The belt's thrust reaches a module's table through a short arm beside the beam. This is the arm's middle link. Height is from the beam's mid-height, across from its centre line (front negative), length from the carriage's middle.
- Below: a yoke flange with its top at 9.2.
- Above: the table's leg, 104 long, -40 to -26 across, its foot at 24.3. The leg has a notch 45.0 long, up to 39.5.
- Four M4 screws pass upwards into the leg at ±33 and ±43, -33.5 across.
- A 6 mm pin comes down through the notch's roof at 0, -33.5. Its upper part, 6.025, must hold here; the rest is 5.975 and enters a 6 mm hole in the flange.
- Beam face: -22.
- Thrust: 240 N, reversing, to be carried even if the screws slip. Positions must repeat within 0.1 mm.
- 2,000 a year.

A tongue in the table's notch carries the thrust by shape, so the screws only have to clamp. It is 44.97 ±0.01 mm long, which limits slip in the notch to 0.03 mm before tolerances, and its faces, 13 mm wide between the chamfers, bear 240 / (13 x 14.9) = 1.2 MPa. The pin has another 6 - 5.975 = 0.025 mm of play in the flange and, if put in dry, as much in this piece: only its top 7.7 mm is pressed in, and 3 x 193,000 x 64 x 0.0125 / 22.3³ = 42 N bends the 22.3 mm below against the hole's wall. With a dry pin and a tongue of 44.9 mm, the table could therefore shift by 0.15 mm if the screws slip and the thrust reverses, which is 0.05 mm too much. So the tongue is longer than that, and the pin goes in with retaining compound and activator, which fill its play in this piece; what comes out below is wiped off, so that the pin still enters the flange. The two plays left add up to 0.055 mm, and leave 0.045 mm for the tolerances. The table's designer is asked to hold the notch between 45.00 and 45.02, so that tongue and notch take 0.03. The designers of yoke and pin are asked for an H7 hole in the flange, 6.012 at most, and a shank no thinner than 5.975. At worst the table then shifts by 45.02 - 44.96 + 6.012 - 5.975 = 0.097 mm. The sizes of tongue, notch and hole hold after anodising. Accuracy matters here, not strength. A gap of 0.3 above the tongue makes sure that the shoulders seat first.

The piece is milled from 6061 flat bar, 14 mm thick like the leg, so the broad faces need no cutting. The tongue's flanks and the pin's hole are cut from one zero, because both pass on the same thrust.

The hole is 6 mm right through the 30 mm height: the pin's upper part presses in, and the rest slides in with the compound. The screw holes are 4.5 mm and leave the locating to tongue and pin. It stays 4 mm clear of the beam.

The part in FreeCAD (millimetres):

```python
"""Side piece."""

import FreeCAD as App
import Part
from FreeCAD import Vector

M4_CLEAR = 4.5
LEAD_IN = 0.3
FLANGE_Z1 = 9.2
TABLE_L, SIDE_OUT, SIDE_IN, TIE_Y = 104, -40, -26, -33.5
HOLDER_SCREWS = (-43, -33, 33, 43)
TONGUE_L, TONGUE_PLAY, TONGUE_Z, JOINT_Z, JOINT_GAP, JOINT_EDGE = 45, 0.03, 39.5, 24.3, 0.3, 0.5  # tongue 44.97 ±0.01, notch 45.00 to 45.02
PIN_D = 6  # the pin goes in with retaining compound and activator

half = (TONGUE_L - TONGUE_PLAY) / 2
width = SIDE_IN - SIDE_OUT
top = TONGUE_Z - JOINT_GAP

base = Part.makeBox(TABLE_L, width, JOINT_Z - FLANGE_Z1, Vector(-TABLE_L / 2, SIDE_OUT, FLANGE_Z1))
tongue = Part.makeBox(2 * half, width, top - FLANGE_Z1, Vector(-half, SIDE_OUT, FLANGE_Z1))
piece = base.fuse(tongue).removeSplitter()

# the upright edges of the tongue
edges = [e for e in piece.Edges if e.BoundBox.ZLength > 1 and e.CenterOfMass.z > JOINT_Z]
piece = piece.makeChamfer(JOINT_EDGE, edges)

holes = [
    Part.makeCylinder(M4_CLEAR / 2, JOINT_Z - FLANGE_Z1 + 2, Vector(x, TIE_Y, FLANGE_Z1 - 1))
    for x in HOLDER_SCREWS
]
pin_hole = Part.makeCylinder(PIN_D / 2, top - FLANGE_Z1 + 2, Vector(0, TIE_Y, FLANGE_Z1 - 1))
lead_in = Part.makeCone(PIN_D / 2, PIN_D / 2 + LEAD_IN, LEAD_IN, Vector(0, TIE_Y, top - LEAD_IN))
for tool in holes + [pin_hole, lead_in]:
    piece = piece.cut(tool)

result = piece
Part.show(result)
```
